- A worker pushes a floating glass holder into place with one of these in each hand; four a year.
- It is held by an upright box section, 50 square, that belongs to the holder. Datum: the box's axis.
- From there it reaches inward through a slot, 50 high and 112 long, in the gripper's side plate. The plate's faces are 134 and 144 from the datum.
- The holder moves ±20 mm each way and twists ±3° within the gripper, about an upright axis 268 inward of the datum and 285 along the slot; the part must never touch the slot.
- A 4 mm lead from a push button in the box runs through the part into the gripper.
- Push: up to 250 N, anywhere along the grip.
- Gloved hands; low mass.

Grip and cable way in one piece means a tube. A diameter of 40 suits a gloved hand and leaves 5 mm above and below in the slot, and 36 mm to each end. The holder needs 20 mm, plus about 7 for its twist.

It is aluminium tube with a 2 mm wall, sawn to 256, with a hand guard, a disc 90 across and 4 thick, welded on with 75 between it and the plate. With the box where the brief has it, 176 would do, but between box and plate only 109 mm would remain for the hand, and at the end of the holder's play 74. That isn't safe: a gloved hand is about 100 wide, so the plate would squeeze it, and a finger that slips into the slot beside the tube would be caught as the gap there closes from 36 to 9. So the holder's designer is asked to set the box 80 further out, with its axis 214 from the plate's outer face. The tube reaches from the plate's inner face through the box to 7 mm beyond its far face, where it can be welded all round.

The hand then has 110 between guard and box at all times. Of the guard's 75 the play takes 20, the twist 15 and the tilt of the rim 3; the 37 that remain are more than the 25 a finger needs. Behind the guard the slot still closes to 9, and the other handle's end still comes 25 out of its slot, but a hand on the grip can't slide there. A suction cup's hose comes down to 4 above the tube, 66 from the plate. The guard clears it by 6, if the hose is led to its cup on the plate's side of the guard; this too is asked of the holder's designer.

With 250 N at the inner end, 199 mm from the box, the stress is 49.8 N m / 2160 mm³ = 23 MPa, low even for aluminium softened by the weld. The guard and the extra length bring the mass from 113 to 220 g. One 11 mm hole in the upper wall, on the box's axis, lets the lead turn up to the button.

The model, in CadQuery:

```python
"""Handle with its hand guard. Origin in the middle of its length, 96 inward of the box's axis; x points outward, z up."""

import cadquery as cq

UP = (0, 0, 1)
CHEST_IN = 124
HANDLE_D = 40
HANDLE_L = 256
HANDLE_WALL = 2
GRIP_X = 348
GUARD_D = 90
GUARD_T = 4
GUARD_X = 209  # its face toward the plate, 75 from it
WIRE_HOLE = 11


def drill(body, points, out, diameter, depth):
    """Holes into the face that looks toward out. A hole of a thread's size is tapped."""
    for p in points:
        body = body.cut(cq.Workplane(cq.Plane(origin=p, normal=out)).circle(diameter / 2).extrude(-depth))
    return body


tube = (
    cq.Workplane("YZ")
    .circle(HANDLE_D / 2)
    .circle(HANDLE_D / 2 - HANDLE_WALL)
    .extrude(HANDLE_L / 2, both=True)
)
guard = (
    cq.Workplane("YZ")
    .workplane(offset=GUARD_X - CHEST_IN - HANDLE_L / 2)
    .circle(GUARD_D / 2)
    .circle((HANDLE_D - HANDLE_WALL) / 2)  # drawn into the tube's wall, as one piece with it
    .extrude(GUARD_T)
)
tube = tube.union(guard)
tube = drill(tube, [(GRIP_X - CHEST_IN - HANDLE_L / 2, 0, HANDLE_D / 2)], UP, WIRE_HOLE, 2 * HANDLE_WALL)

result = tube
```
